A rubber cable of up to 16.2 mm leaves a round steel terminal box (127 mm outside, 99 mm bore) through a 32 mm hole in its side and turns 20° towards a clamp, swaying a little in use. The outlet that leads it through the wall must be sealed to the box for good and take an M25 × 1.5 cable gland from inside the box, with 8 mm of thread and a hexagon 29 mm across flats that has to seat flat, clear of the curved wall. Measured from the box's axis, it may reach from 35 mm to 95 mm; it is exposed to rain and scrap, and 200 a year are wanted.

A short turned tube of S235 can be welded into the box wall and threaded for the gland, which the wall's curve doesn't allow directly. It is 31.8 mm in diameter for the 32 mm hole and 37 mm long. That lets its inner face stand a few millimetres proud of the bore, where the gland's hexagon seats flat, and still leaves a length outside for the weld.

The M25 × 1.5 thread is 11 mm deep for the gland's 8 mm, with the core hole running on to 16 mm so that the tap has room. The wall over the thread is 3.4 mm.

Beyond it the bore is 19 mm, 1.4 mm clear of the thickest cable all round. The mouth is rounded to 3 mm, since the cable bends there and a sharp edge would chafe it. The outer rim has a 1 mm chamfer.

The model, in FreeCAD:

```python
"""Outlet; z runs outward from its inner face, which lies 44 mm from the box's axis."""

import FreeCAD as App
import Part
from FreeCAD import Vector

FINE_PITCH = 1.5
OUTLET_D = 31.8
OUTLET_L = 37
OUTLET_BORE = 19
OUTLET_CHAMFER = 1
MOUTH_R = 3  # so that the outlet doesn't chafe the cable
GLAND_D = 25
OUTLET_TAP = 11
OUTLET_CORE = 16


def outer_end_edges(shape, diameter):
    return [
        e
        for e in shape.Edges
        if isinstance(e.Curve, Part.Circle)
        and abs(e.Curve.Center.z - OUTLET_L) < 1e-4
        and abs(e.Curve.Radius - diameter / 2) < 1e-4
    ]


result = Part.makeCylinder(OUTLET_D / 2, OUTLET_L)
result = result.cut(Part.makeCylinder(GLAND_D / 2, OUTLET_TAP))
result = result.cut(Part.makeCylinder((GLAND_D - FINE_PITCH) / 2, OUTLET_CORE))
result = result.cut(Part.makeCylinder(OUTLET_BORE / 2, OUTLET_L))
result = result.makeFillet(MOUTH_R, outer_end_edges(result, OUTLET_BORE))
result = result.makeChamfer(OUTLET_CHAMFER, outer_end_edges(result, OUTLET_D))

Part.show(result)
```
